Design the member that a hoist lifts our cylinder truck by. It spans two level, parallel steel tubes, 25.4 mm in diameter and 186 mm apart on centres. The second tube is welded into the frame only after the part and its link are on the first. Use the midpoint between the tube centres as datum.

A closed forged link of 16 mm round wire, 96 mm long and 64 mm wide inside, hangs captive on the part, and the hoist hook pulls on the link. With the line slack, the user must be able to move the link by hand to several positions, out to 56 mm either side of the datum. Under load it must stay where it was put.

The rated pull is 985 N upward at any position; the proof pull is 1,150 N. Keep a factor of 3 on yield at the rated pull, and don't let a weld carry the weight. Leave at least 50 mm between the part and the top of the link for the hook. 500 a year.

Weight should pass by contact, so both ends are hooks that reach 160 degrees round the tubes from below. Their welds only locate them. The seats are cut 0.5 mm wider than the tubes. On the tubes' own centres they would stand 0.25 mm clear, so they are centred 0.25 mm higher, which puts each tube on the bottom of its hook. The jig must press each tube hard into the bottom of its hook before that joint is welded, the first tube before the link goes on and the second after; otherwise the welds take the weight first.

Between the hooks the bar is an arch with five notches on its underside, 28 mm apart. Each is 19 mm wide for the 16 mm wire, with a full-round root against fatigue. The teeth hang 19 mm below the roots, so their flanks stop the loaded link sliding. Slack, the link drops well below the teeth. The web above the notches is 27 mm deep, which leaves 69 mm inside the raised link for the hook.

With the link in an end notch, the nearer hook carries 985 × 149 / 186 = 789 N. Its 14.5 × 6 mm section sees about 110 MPa at the inner edge, with curvature included. In S355 that is a factor of 3.2; S235 would fall to 2.1. The bar is laser cut, tumbled and powder coated with the frame.

The part in CadQuery (millimetres):

```python
"""Adjustment bar. A notched arch whose feet hook under both tubes, which are the level tops of two hoops."""

import math

import cadquery as cq

LIFT_PLATE = 6
FIT = 0.5  # of a tube in its laser-cut seat, before welding
TUBE_D = 25.4
TUBE_R = TUBE_D / 2
FORWARD_X = 186
BAR_TOP, BAR_W, BAR_CORNER_R = 62, 175, 5  # heights count from the hoops' top centre line
NOTCHES, NOTCH_PITCH, NOTCH_W, NOTCH_TOP, TOOTH_TIP = 5, 28, 19, 35, 16
FOOT_WRAP = 160


def around_hoop(radius, angle, rise=0):
    """The point at this radius and angle about the hoop's centre, or about a point this far above it."""
    a = math.radians(angle)
    return FORWARD_X / 2 + radius * math.cos(a), rise + radius * math.sin(a)


arch = (NOTCHES - 1) * NOTCH_PITCH / 2 + NOTCH_W / 2
seat, foot = TUBE_R + FIT / 2, FORWARD_X / 2 - arch
tooth = NOTCH_PITCH - NOTCH_W
notch_r = NOTCH_W / 2
notch_y = NOTCH_TOP - notch_r  # centre of a notch's round top
tooth_y = TOOTH_TIP + tooth / 2  # centre of a tooth's round tip
seat_y = FIT / 2  # centre of a seat, so that the tube lies on its bottom

# Half of the middle notch, then a tooth and a notch at a time
outline = (
    cq.Workplane("XY")
    .moveTo(0, BAR_TOP)
    .lineTo(0, NOTCH_TOP)
    .threePointArc(
        (notch_r * math.sqrt(0.5), notch_y + notch_r * math.sqrt(0.5)),
        (notch_r, notch_y),
    )
)
for i in range(1, NOTCHES // 2 + 1):
    x = i * NOTCH_PITCH
    tooth_x = x - NOTCH_PITCH / 2
    outline = (
        outline.lineTo(tooth_x - tooth / 2, tooth_y)
        .threePointArc((tooth_x, TOOTH_TIP), (tooth_x + tooth / 2, tooth_y))
        .lineTo(x - notch_r, notch_y)
        .threePointArc((x, NOTCH_TOP), (x + notch_r, notch_y))
    )

# The foot wraps under the hoop and ends round
half = (
    outline.lineTo(arch, 0)
    .threePointArc(around_hoop(foot, 180 + FOOT_WRAP / 2), around_hoop(foot, 180 + FOOT_WRAP))
    .tangentArcPoint(around_hoop(seat, 180 + FOOT_WRAP, seat_y), relative=False)
    .threePointArc(around_hoop(seat, 180 + FOOT_WRAP / 2, seat_y), (FORWARD_X / 2 - seat, seat_y))
    .lineTo(BAR_W / 2, BAR_TOP)
    .close()
    .extrude(LIFT_PLATE / 2, both=True)
    .edges("|Z")
    .edges(">(1,1,0)")
    .fillet(BAR_CORNER_R)
)

result = half.union(half.mirror("YZ"))
```
